- One half of a two-link stay that keeps a table leg open. Two stays per table, 40,000 of these a year.
- Datum: the pivot on the leg, a plain 6 mm steel neck. The knee pivot is a 6 mm rivet shoulder, 104 mm away.
- The upper link lies alongside, 0.8 mm off, and runs on past the knee over this link.
- Open, the knee stands 2 degrees past straight, where a tab on the upper link's tail meets this link's edge, 7.5 mm off this link's centre line and about 21 mm from the knee. The upper link's tail has a dimple on its centre line, 47 mm from the knee. Its tip is 3 mm across with 45 degree flanks, and it must snap 0.4 mm deep into this link and hold the knee there.
- The knee folds through 174 degrees at each use.
- Load: 75 N of pull.
- Outdoors, unlubricated.

A flat strip does the job: 15 mm wide, 3 mm thick, with round ends. At a pivot hole 8.8 x 3 mm remain, so 75 N gives under 3 MPa. Thickness serves the detent instead, since a thin link would bow away from the dimple and let it out easily.

Both pivot holes are 6.2 mm, 0.2 mm over their pins for free turning without oil. They leave 4.4 mm of metal on each side, about one and a half times the thickness, which punches cleanly.

The dimple's hole is 4 mm. At 0.4 mm depth the dimple is 3.8 mm across, so it enters fully with little play. Because the knee stops 2 degrees past straight, the hole lies 57 mm from the leg pivot and 1.6 mm off the centre line.

S235 strip is pierced and blanked in one plane, tumbled to take off the burrs that would scrape the other link, and zinc plated.

The model, in FreeCAD:

```python
"""Lower link."""

import math

import FreeCAD as App
import Part
from FreeCAD import Vector

LINK = 3
PLAY = 0.1
PIN = 6
STAY_PAST = 2
LINK_W = 15
LOWER_LINK = 104
DIMPLE_AT = 47
DIMPLE_HOLE = 4
LINK_HOLE = PIN + 2 * PLAY


def hole(diameter, x, z=0):
    return Part.makeCylinder(diameter / 2, 2 * LINK, Vector(x, -LINK, z), Vector(0, 1, 0))


def link(length, knee_hole, tail=0):
    """A stay's link along x, with its end's hole at 0 and the knee's at length."""
    reach = length + max(0, tail - LINK_W / 2)
    r = LINK_W / 2
    y = -LINK / 2
    a = Vector(0, y, r)
    b = Vector(reach, y, r)
    c = Vector(reach, y, -r)
    d = Vector(0, y, -r)
    outline = Part.Wire([
        Part.LineSegment(a, b).toShape(),
        Part.Arc(b, Vector(reach + r, y, 0), c).toShape(),
        Part.LineSegment(c, d).toShape(),
        Part.Arc(d, Vector(-r, y, 0), a).toShape(),
    ])
    body = Part.Face(outline).extrude(Vector(0, LINK, 0))
    return body.cut(hole(LINK_HOLE, 0)).cut(hole(knee_hole, length))


turn = math.radians(STAY_PAST)
dimple = hole(
    DIMPLE_HOLE,
    LOWER_LINK - DIMPLE_AT * math.cos(turn),
    DIMPLE_AT * math.sin(turn),
)

result = link(LOWER_LINK, LINK_HOLE).cut(dimple)
Part.show(result)
```
